- Ties the moving end of a cable chain to the underside of a gantry.
- Datum: the chain's centre at its end flange, and the flange's mounting face. The chain runs away to the rear.
- End flange: 148 wide, 58 high, 4 thick, two 5.5 holes 65 either side of the centre. Cables pass through its opening of 76 x 44.
- Gantry floor: 2 mm sheet, 155.6 above the centre, with two 3.8 holes for sheet-metal screws, 25 behind the mounting face, one 40 inboard and one 25 outboard.
- Load: about 6 kg of chain and lines started and stopped at up to 1 g; allow 100 N either way along the travel.
- Sparks and dust nearby.
- Quantity: 120 a year.

The load hangs 155 mm below its fixing, so bending at the top decides the thickness. At 100 N the moment is about 15.6 N m. Beside the foot's two screw holes 137 mm of 3 mm sheet are left, which gives 15 600 / 206 = 76 MPa. DC01 carries that easily.

The blank is laser-cut and bent once. The upright reaches 37 below the chain's centre, 8 past the flange. The foot runs 40 mm to the rear, over the chain. When the chain pulls to the rear, the foot levers on its rear edge, 15 mm from the screws, and each sees about 0.5 kN.

A window of 76 x 44 matches the flange's opening. Self-clinching M5 nuts in 6.4 holes hold the flange, so nobody needs a spanner behind the sheet.

CAD program (build123d, mm):

```python
"""Chain hanger. Takes the Y chain's moving end."""

import math
from build123d import *

X, Y, Z = Vector(1, 0, 0), Vector(0, 1, 0), Vector(0, 0, 1)
CUT = Mode.SUBTRACT
SHEET, PLATE = 2, 3
PASS = 5.5
CLINCH = {4: (5.4, 7.9), 5: (6.4, 8.7)}  # self-clinching nuts: hole, body
GANTRY_BOTTOM = 825
LINK = 78
CHAIN = (98, 58)
BEND_LINKS = 5
CHAIN_R = LINK / 2 / math.sin(math.pi / 2 / BEND_LINKS)
CHAIN_FLANGE = (148, 4)
CHAIN_FLANGE_HOLES = 65
CHAIN_WINDOW = (76, 44)
Y_CHAIN_X = 1150
TRAY_Z = 384
TRAY = 4  # thick enough to be stood on
Y_CHAIN_Z = TRAY_Z + TRAY + CHAIN[1] / 2
HANGER_SCREW_XS = (1110, 1175)


def grid(xs, ys, z=0):
    return [(x, y, z) for x in xs for y in ys]


def both(v):
    return (-v, v)


def pins(points, along, d, length, mode=Mode.ADD):
    with Locations(*[Plane(origin=p, z_dir=along) for p in points]):
        Cylinder(d / 2, length, align=(Align.CENTER, Align.CENTER, Align.MIN), mode=mode)


def clinched(points, along, d, t):
    """Holes for self-clinching nuts."""
    pins(points, along, CLINCH[d][0], t, CUT)


def rounded(w, h, r, at=(0, 0)):
    with BuildSketch() as sketch:
        with Locations(at):
            if r == 0:
                Rectangle(w, h)
            elif 2 * r == min(w, h):
                SlotOverall(max(w, h), min(w, h), rotation=90 * (h > w))
            else:
                RectangleRounded(w, h, r)
    return sketch.face()


def prism(faces, axis, start, end, mode=Mode.ADD):
    """Extrudes a section along X (drawn in y, z), Y (drawn in x, z) or Z (drawn in x, y)."""
    plane, way = {"X": (Plane.YZ, X), "Y": (Plane.XZ, Y), "Z": (Plane.XY, Z)}[axis]
    faces = faces if isinstance(faces, list) else [faces]
    extrude([Pos(way * min(start, end)) * (plane * f) for f in faces], amount=abs(end - start), dir=way, mode=mode)


def trace(points, radii, t, shift=0):
    """The edges of a bent sheet's face, or of a line so far inside it. The metal lies to the left; radii are inside radii."""
    points = [Vector(p) for p in points]
    ways = [(b - a).normalized() for a, b in zip(points, points[1:])]
    left = [Z.cross(w) for w in ways]
    edges, here = [], points[0] + left[0] * shift
    for i, r in enumerate(radii):
        turn = math.atan2(ways[i].cross(ways[i + 1]).Z, ways[i].dot(ways[i + 1]))
        reach = (r + t * (turn > 0)) * math.tan(abs(turn) / 2)
        a, b = points[i + 1] - ways[i] * reach + left[i] * shift, points[i + 1] + ways[i + 1] * reach + left[i + 1] * shift
        edges += [Edge.make_line(here, a), Edge.make_tangent_arc(a, ways[i], b)]
        here = b
    return edges + [Edge.make_line(here, points[-1] + left[-1] * shift)]


def bent(points, t=SHEET, radii=None):
    """The section of a bent sheet; its bends have an inside radius of one thickness unless given."""
    radii = radii or [t] * (len(points) - 2)
    a, b = trace(points, radii, t), trace(points, radii, t, t)
    return Face(Wire([*a, Edge.make_line(a[-1] @ 1, b[-1] @ 1), *b, Edge.make_line(a[0] @ 0, b[0] @ 0)]))


top = GANTRY_BOTTOM - Y_CHAIN_Z - 2 * CHAIN_R
with BuildPart() as part:
    prism(bent([(0, -CHAIN[1] / 2 - 8), (0, top - PLATE), (40, top - PLATE)], PLATE), "X", *both(CHAIN_FLANGE[0] / 2))
    prism(rounded(*CHAIN_WINDOW, 5), "Y", -PLATE, 0, CUT)
    clinched(grid(both(CHAIN_FLANGE_HOLES), [0]), -Y, 5, PLATE)
    pins(grid([x - Y_CHAIN_X for x in HANGER_SCREW_XS], [25], top), -Z, PASS, PLATE, CUT)

result = part.part
```
